One hand knob locks every joint of an indicator arm. It drives a steel screw that ends in a shoulder, and beyond this a 10 mm knurl 7 mm long, with a 0.6 mm end chamfer, onto which the knob is fixed for good. Counting outward from the shoulder, a fixed bush 20 mm across lies at −2.5 mm, and the screw can travel 2 mm toward it. Normal locking takes 1.8 N m, but a strong hand may apply 4 N m, often with oily fingers. Temperatures run from 10 to 35 °C, with coolant splashes. The product sells 4,000 a year.

Oily fingers need shape rather than friction, so the 49 mm rim has eight lobes between scallops 2.8 mm deep. At 4 N m the rim sees about 160 N in all.

Such a form is cheap to repeat as an ABS moulding, and 4,000 a year carry the mould. The knob is cored from behind to 2.4 mm side walls and a 3 mm face, with eight ribs of 1.6 mm between hub and rim and 1 degree of draft. Over its 6.5 mm the hollow narrows by 0.11 mm a side toward the face, as the outside does, so the core draws out and the wall is 2.4 mm throughout. Drafted the other way, the hollow would trap the core and thin the wall at the face to 2.2 mm. The wall meets the hollow's floor in a 0.5 mm radius, and the hub and ribs meet it in 0.4 mm bevels.

The 17 mm hub starts level with the screw's shoulder, so 0.5 mm remains to the bush at full travel. Its seat is moulded small, with draft, then bored parallel to 9.9 mm. The knurl presses in with 0.1 mm of interference and bites along 6.4 mm, up to its chamfer. At 4 N m the plastic there sees 4,000 / (π x 10 x 6.4 x 5) = 4.0 MPa in shear.

The model, in FreeCAD:

```python
"""Knob. z runs outward, and the screw's shoulder is at z = 34."""

import math

import FreeCAD as App
import Part
from FreeCAD import Vector

WALL, DRAFT = 2.4, 1
KNOB_SEAT = 9.9
KNOB_D = 49
LOBES = 8
SCALLOP_R = 10
SCALLOP = 2.8
BOSS_D, KNOB_FOOT, KNOB_BACK, KNOB_FACE = 17, 34, 34.5, 44


def polar(radius, angle):
    return radius * math.cos(angle), radius * math.sin(angle)


def star(z, inset=0):
    """The lobed outline at height z, moved in by inset."""
    rim, scallop, corner = KNOB_D / 2 - inset, SCALLOP_R + inset, 4 - inset
    half = math.pi / LOBES
    centre = KNOB_D / 2 - SCALLOP + SCALLOP_R  # of the scallops, from the axis
    reach, gap = rim - corner, scallop + corner  # corner's centre to the axis and to the scallop's centre
    start = half - math.acos((reach**2 + centre**2 - gap**2) / (2 * reach * centre))

    # the corner's middle and its end on the scallop, as radius and angle
    cx, cy = polar(reach, start)
    sx, sy = polar(centre, half)
    end = math.atan2(sy - cy, sx - cx)
    dx, dy = polar(corner, (start + end) / 2)
    mid_r, mid_a = math.hypot(cx + dx, cy + dy), math.atan2(cy + dy, cx + dx)
    dx, dy = polar(corner, end)
    end_r, end_a = math.hypot(cx + dx, cy + dy), math.atan2(cy + dy, cx + dx)

    edges = []
    for i in range(LOBES):
        a = 2 * half * i
        b = a + 2 * half
        points = [
            Vector(*polar(radius, angle), z)
            for radius, angle in (
                (rim, a - start),
                (rim, a),
                (rim, a + start),
                (mid_r, a + mid_a),
                (end_r, a + end_a),
                (centre - scallop, a + half),
                (end_r, b - end_a),
                (mid_r, b - mid_a),
                (rim, b - start),
            )
        ]
        edges += [Part.Arc(*points[j : j + 3]).toShape() for j in (0, 2, 4, 6)]
    return Part.Wire(edges)


def drafted_star(top, draft, inset=0):
    """A star from the knob's back up to top, narrowing by draft degrees."""
    shift = (top - KNOB_BACK) * math.tan(math.radians(draft))
    return Part.makeLoft([star(KNOB_BACK, inset), star(top, inset + shift)], True, True)


def fillet_top(shape, radius):
    """Round the edges of the topmost face."""
    top = max(shape.Faces, key=lambda face: face.CenterOfMass.z)
    return shape.makeFillet(radius, top.Edges)


roof = KNOB_FACE - 3
slope = math.tan(math.radians(DRAFT))
origin, z_axis = Vector(0, 0, 0), Vector(0, 0, 1)

knob = fillet_top(drafted_star(KNOB_FACE, DRAFT), 1.5)
core = fillet_top(drafted_star(roof, DRAFT, WALL), 0.5)
knob = knob.cut(core)  # cored between ribs

boss_h = roof - KNOB_FOOT
boss = Part.makeCone(BOSS_D / 2 - boss_h * slope, BOSS_D / 2, boss_h, Vector(0, 0, KNOB_FOOT))

rib_mid, rib_l, rib_w = KNOB_D / 4 + 2.5, KNOB_D / 4 + 3.5, 1.6
rib_end = KNOB_BACK + 1
shift = (roof - rib_end) * slope
# drawn with its height along y, then stood up
rib = Part.makeWedge(
    rib_mid - rib_l / 2 + shift, rib_end, -rib_w / 2 + shift,
    -rib_w / 2, rib_mid - rib_l / 2,
    rib_mid + rib_l / 2 - shift, roof, rib_w / 2 - shift,
    rib_w / 2, rib_mid + rib_l / 2,
).rotated(origin, Vector(1, 0, 0), 90)

# bevelled feet of hub and ribs, rooted 1 mm inside the face
bevel = 0.4
hub_foot, rib_foot = BOSS_D / 2 + bevel, rib_w / 2 + bevel  # half widths at the roof
cone = Part.makeCone(hub_foot - 1, hub_foot + 1, 2, Vector(0, 0, roof - 1))
wedge_l = KNOB_D / 2 - 1
wedge = Part.Face(  # under two opposite ribs
    Part.makePolygon([
        Vector(-wedge_l, -rib_foot - 1, roof + 1),
        Vector(-wedge_l, rib_foot + 1, roof + 1),
        Vector(-wedge_l, 0, roof - rib_foot),
        Vector(-wedge_l, -rib_foot - 1, roof + 1),
    ])
).extrude(Vector(2 * wedge_l, 0, 0))
knob = knob.fuse(cone).fuse(boss)
for i in range(LOBES // 2):
    knob = knob.fuse(wedge.rotated(origin, z_axis, 360 / LOBES * i))
for i in range(LOBES):
    knob = knob.fuse(rib.rotated(origin, z_axis, 360 / LOBES * i))

# seat for the screw's knurl: cored small, then bored
seat = Part.makeCylinder(KNOB_SEAT / 2, roof - KNOB_FOOT, Vector(0, 0, KNOB_FOOT))

result = knob.cut(seat).removeSplitter()
Part.show(result)
```
